Beside the engine a lift-off hatch covers an opening in a 3.04 mm aluminium deck. We need the wall that edges the opening's forward end. It keeps that edge straight for the seal, and turns away water that gets past it.

The edge lies in one plane, from x 2,054 at z 795 to x 2,078 at z 1,056 (x from the transom, z from the keel). In that plane the deck's inner face passes these points, given as distance from the centreline and height: (735, 795), (724, 820), (404, 956) and (307, 1,056).

Similar walls along the sill and the head meet it at both ends. The hatch's inner face is 8 mm above the deck. A 12 mm sponge strip lies on the deck round the opening, and its squeeze must stay even. Spray is salt. The boat has one opening a side, so we need 24 a year.

The seal needs an edge that doesn't wave, and a cut 3 mm skin does after welding. A rib standing across it stops that.

Since the whole edge lies in one plane, the rib can be cut flat. The laser follows the deck's two corners, and nothing is folded. It is 3.04 mm 5052-H32, like the skin it is welded to.

It reaches 25 mm under the deck, which gives the edge its stiffness. Above the deck it stands 5 mm, as a dam against water that passes the sponge. That leaves 3 mm under the hatch, so the sponge carries the hatch and not the metal. With the skin's own thickness the strip is 33 mm high.

The plate stands just inside the cut edge, so the weld joins the two there and the deck outside stays free for the sponge. Its ends stop at the sill and head walls. It is painted with the deck after welding.

The part in FreeCAD (millimetres):

```python
"""Engine front coaming: the wall at the opening's forward end, drawn flat for starboard. Turned over, it fits to port.

Here x runs up the wall, y outboard from the centreline, and z forward from the wall's inner face.
The origin lies on the centreline, 2,077 from the transom and 1,082 above the keel.
"""

import math
import FreeCAD as App
import Part
from FreeCAD import Vector

SKIN_T = 3.04
WELD_GAP = 0.08
SHEER_Z = 650
PARALLEL_X = 3200
BAND_Y = 800
BAND_LEAN = 24
KNUCKLE_Z = 820
SHOULDER_SLOPE = 23
ROOF_AFT = (705, -305, 1070)
ROOF_CROWN = (2330, -280, 1082)
BROW_FOOT = (3300, 0, 949)
COAMING_LIP, COAMING_DEPTH = 5, 25  # above the deck and under it
HATCH_LAP = 20
HATCH_FOOT_Z = 775
HATCH_HEAD_Z = 1080
AFT_HATCH = ((1278, 1212), (2072, 2100))


def sin(degrees):
    return math.sin(math.radians(degrees))


def cos(degrees):
    return math.cos(math.radians(degrees))


def tan(degrees):
    return math.tan(math.radians(degrees))


def facet(point, normal):
    """A plane, as a point on it and its unit normal."""
    return Vector(point), Vector(normal).normalize()


def through(a, b, c):
    return facet(a, (Vector(b) - Vector(a)).cross(Vector(c) - Vector(a)))


def athwart(a, b):
    """The plane square to the side view through two (x, z); its normal lies to the left of a to b."""
    return facet((a[0], 0, a[-1]), (a[-1] - b[-1], 0, b[0] - a[0]))


def aft_of(x):
    return facet((x, 0, 0), (1, 0, 0))


def above(z):
    return facet((0, 0, z), (0, 0, -1))


def offset(plane, distance):
    point, normal = plane
    return point + normal * distance, normal


def meet(a, b, c):
    """The point that three planes share."""
    (p, n), (q, m), (r, k) = a, b, c
    total = m.cross(k) * p.dot(n) + k.cross(n) * q.dot(m) + n.cross(m) * r.dot(k)
    return total * (1 / n.dot(m.cross(k)))


KNUCKLE_Y = BAND_Y - (KNUCKLE_Z - SHEER_Z) * tan(BAND_LEAN)
BAND = facet((0, -BAND_Y, SHEER_Z), (0, -cos(BAND_LEAN), sin(BAND_LEAN)))
SHOULDER = facet((0, -KNUCKLE_Y, KNUCKLE_Z), (0, -tan(SHOULDER_SLOPE), 1))
ROOF = athwart(ROOF_AFT, ROOF_CROWN)
BROW = athwart(ROOF_CROWN, BROW_FOOT)
COWL = through(ROOF_AFT, meet(BROW, SHOULDER, aft_of(PARALLEL_X)), ROOF_CROWN)


def squared(limit, skin):
    """The inner face of a coaming that stands square on the skin."""
    normal = limit[1] - skin[1] * limit[1].dot(skin[1])
    return offset(facet(meet(limit, skin, aft_of(0)), normal), -WELD_GAP - SKIN_T)


def leaning(limit, skin):
    """The inner face of a coaming that crosses a crease, and so can't stand square: it clears the skin's cut edge."""
    return offset(limit, SKIN_T * min(0, limit[1].dot(skin[1])) - WELD_GAP - SKIN_T)


fore_foot, fore_head = AFT_HATCH[1]
front = athwart((fore_head, HATCH_HEAD_Z), (fore_foot, HATCH_FOOT_Z))
wall = leaning(offset(front, -HATCH_LAP), SHOULDER)
sill = squared(offset(above(HATCH_FOOT_Z), -HATCH_LAP), BAND)
head = squared(offset(ROOF, -4 - HATCH_LAP), COWL)


def wall_edge(lift):
    """The wall's corners from head to sill, along the skin lifted by a distance."""
    sides = [head, offset(COWL, lift), offset(SHOULDER, lift), offset(BAND, lift), sill]
    return [meet(wall, a, b) for a, b in zip(sides, sides[1:])]


origin, forward = wall
outboard = Vector(0, -1, 0)
up = outboard.cross(forward)

corners = wall_edge(SKIN_T + COAMING_LIP) + wall_edge(-COAMING_DEPTH)[::-1]
points = [Vector((p - origin).dot(up), (p - origin).dot(outboard), 0) for p in corners]
plate = Part.Face(Part.makePolygon(points + points[:1])).extrude(Vector(0, 0, SKIN_T))

result = plate
Part.show(result)
```
